Two bars, left and right, join the tops of the end walls in a wafer pre-aligner's case and carry its lid. Each is the same part. Measure y from the front wall's inside, depth down from the lid's underside, and width in from the side cover's inner face, all in mm.

- End walls: 294 apart. Two M3 screws come through each, 4 in from the cover, at depths 4 and 11.
- Lid: M3 from above, 4 in from the cover, at y 41, 111, 181, 251. Half the lid with what hangs on it weighs about 4 N.
- Side cover: M3 from outside at depth 7.5, y 18.5, 103.5, 188.5, 273.5.
- Cable combs, on the right bar's inner side: M3 at depth 11, y 70, 127, 184, 241.
- The bar passes the earth on between these parts.
- 600 a year; clean enclosure, 15 to 40 °C.

Screws come into this bar from five directions, and they decide its section rather than the load. With 4 N spread over 294 mm, an 8 x 15 mm bar sees 147 N mm / 300 mm³ = 0.5 MPa.

The 15 mm height takes two screws at each end, 7 mm apart, so that the bar cannot turn. The 8 mm width leaves 2.5 mm beside their threads, which are 8.5 mm deep.

The holes for cover and combs are threaded right through. One part therefore fits both sides, and the left bar simply leaves the comb holes empty.

The lid's taps are blind, with 6 mm of full thread. Their drill stops 7.5 mm down, 2 mm above the level of the comb holes. That matters at y 181 and 184, where the two lie only 3 mm apart along the bar.

It is milled from 6061-T6 and anodised, with the taps bare for the earth.

The model, in OpenSCAD:

```openscad
// Tie bar.
// y = 0 is the front wall's outer face, so the bar starts at y = 8, where the brief's y is 0.
// x = 0 and z = 0 are the middle of the bar's section, with the lid's side up.
// WALL_TOP, TIE_Z and COMB_SCREW_Z are heights over the case's underside.

$fn = 96;

CASE_H = 165;
DEPTH = 350;
FLANGE = 21;
CASE_D = DEPTH - 2 * FLANGE;
PANEL_T = 8;
TOP_T = 3;
FAR_T = 6;
WALL_TOP = CASE_H - TOP_T;
BAR_YS = [PANEL_T, CASE_D - FAR_T];
TIE_W = 8;
TIE_H = 15;
TIE_PITCH = 7;
TIE_Z = WALL_TOP - TIE_H / 2;
THREAD = 3;
THREAD_PITCH = 0.5;
DRILL_POINT = tan(20) / 2;  // height of a 140 degree point, as a share of the diameter
TAP_SHORT = 6;
TAP_LONG = 8.5;
DRIVER_YS = [150, 207, 264];
COMB_SCREW_Z = 151;
COMB_AHEAD = 15;
eps = 0.01;

function row(count, pitch, middle = 0) =
    [for (k = [0 : count - 1]) middle + (k - (count - 1) / 2) * pitch];

function pair(pitch, middle = 0) = row(2, pitch, middle);

TOP_SCREW_YS = row(4, 70, CASE_D / 2);
COVER_SCREW_YS = row(4, 85, CASE_D / 2);
COMB_YS = concat([78], [for (y = DRIVER_YS) y - COMB_AHEAD]);

// A threaded hole along +z that ends in the point of a 140 degree drill.
module tapped(size, pitch, deep) {
    drill = size - pitch;
    drill_deep = deep + 2 * pitch;
    rotate_extrude()
        polygon([
            [0, -eps],
            [size / 2, -eps],
            [size / 2, deep],
            [drill / 2, deep],
            [drill / 2, drill_deep],
            [0, drill_deep + DRILL_POINT * drill]
        ]);
}

// A hole across the width of the bar.
module cross_hole(y, z, d) {
    translate([0, y, z])
        rotate([0, 90, 0])
            cylinder(d = d, h = TIE_W + 2 * eps, center = true);
}

difference() {
    translate([-TIE_W / 2, BAR_YS[0], -TIE_H / 2])
        cube([TIE_W, BAR_YS[1] - BAR_YS[0], TIE_H]);

    // End screws
    for (z = pair(TIE_PITCH)) {
        translate([0, BAR_YS[0], z])
            rotate([-90, 0, 0])
                tapped(THREAD, THREAD_PITCH, TAP_LONG);
        translate([0, BAR_YS[1], z])
            rotate([90, 0, 0])
                tapped(THREAD, THREAD_PITCH, TAP_LONG);
    }

    // Top screws
    for (y = TOP_SCREW_YS)
        translate([0, y, TIE_H / 2])
            rotate([180, 0, 0])
                tapped(THREAD, THREAD_PITCH, TAP_SHORT);

    // Cover and comb screws
    for (y = COVER_SCREW_YS)
        cross_hole(y, 0, THREAD);
    for (y = COMB_YS)
        cross_hole(y, COMB_SCREW_Z - TIE_Z, THREAD);
}
```
